So that drivers notice it, a delivery robot carries a stiff two-winged flag on a pole. This piece joins the wings to the pole's top.

Heights are measured from the pole's upper end:
- Pole: glass-fibre rod, 10 mm across. The joint is bonded.
- Wings: two flat plastic sheets, 2 mm thick, standing 96° apart. Their straight inner edges run from 4 to 141 mm above the pole's end and lie 4 mm from its axis. They are bonded too, and slide in from above.
- Load: a 150 N sideways pull at the middle of the wings, 72 mm up. More would tip even the loaded robot.
- Outdoors, at head height of a child beside it: no sharp ends.
- 300 a year.

A pull of 150 N at 72 mm bends the joint with 10.8 Nm just where the pole ends. There the sleeve is 18.5 mm across with a 10.2 mm bore, which gives about 19 MPa; ABS bears roughly twice that.

The pole enters 40 mm, four times its diameter, with 0.1 mm all round for adhesive. The slots start 2.5 mm above its end and reach in only to 4 mm from the axis, so a solid core runs up between the wings. They are 2.2 mm wide and open at the top: each wing slides down, and its edge is held on both faces.

The outside starts at 14 mm, swells to 19 mm round the joint, where the bending is greatest, and drops to 16 mm above. The top is bevelled to 13 mm.

At 300 a year I turn it from ABS rod and mill the slots on an angle plate. A mould would need cores for the bore and both slots, and the thick middle would sink.

Bare ABS does not last outdoors, though: within a year or two sunlight turns its skin brittle, just where the bending pulls hardest, and the twofold margin is lost. So each sleeve gets a light-fast white two-part polyurethane paint that suits ABS. I paint it after turning, with the bore plugged, and mill the slots afterwards, so that all bonded faces stay bare. Once the wings are in, I brush the same paint onto the ABS that still lies open at the slots' ends, about 4 mm of it below each wing.

The part in build123d (millimetres):

```python
"""Flag sleeve. z = 0 is its lower end and z points up; the pole's upper end, from which the brief measures, lies at z = 40."""

import math
from build123d import *

GLUE = 0.1
POLE_D = 10
POLE_L = 635
SLEEVE_AT, SLEEVE_L, WING_T, WING_SPREAD = 598, 182, 2, 48
WING = [(4, 44), (138, 106, 22), (138, 181, 42), (4, 181)]


def sin(a):
    return math.sin(math.radians(a))


def cos(a):
    return math.cos(math.radians(a))


def rounded(corners, plane=Plane.XY):
    """A polygon whose corners (u, v, radius) are rounded."""
    with BuildSketch(plane) as shape:
        Polygon(*[c[:2] for c in corners], align=None)
        for u, v, r in (c for c in corners if len(c) > 2):
            fillet(shape.vertices().sort_by_distance((u, v, 0))[0], r)
    return shape.sketch


def turned(profile):
    """Half a section (r, z) for a revolve about z."""
    return rounded(profile, Plane.XZ)


POLE_FOOT = 3
SLEEVE_SIDE, SLEEVE_BORE = [(7, 0), (9.5, 44), (9.5, 104), (8, 108), (8, SLEEVE_L - 1.5), (6.5, SLEEVE_L)], (POLE_D + 0.2, POLE_FOOT + POLE_L - SLEEVE_AT)
WING_PLANES = [Plane((0, 0, 0), x_dir=(sin(a), cos(a), 0), z_dir=(cos(a), -sin(a), 0)) for a in (WING_SPREAD, -WING_SPREAD)]

with BuildPart() as sleeve:
    revolve(turned([(0, 0), *SLEEVE_SIDE, (0, SLEEVE_L)]), Axis.Z)
    revolve(turned([(0, 0), (SLEEVE_BORE[0] / 2, 0), (SLEEVE_BORE[0] / 2, SLEEVE_BORE[1]), (0, SLEEVE_BORE[1] + 3)]), Axis.Z, mode=Mode.SUBTRACT)
    for plane in WING_PLANES:  # milled after painting, so that the bonded faces stay bare
        extrude(rounded([(WING[0][0], WING[0][1] - 1.5), (12, WING[0][1] - 1.5), (12, SLEEVE_L + 1), (WING[0][0], SLEEVE_L + 1)], plane), WING_T / 2 + GLUE, both=True, mode=Mode.SUBTRACT)

result = sleeve.part
```
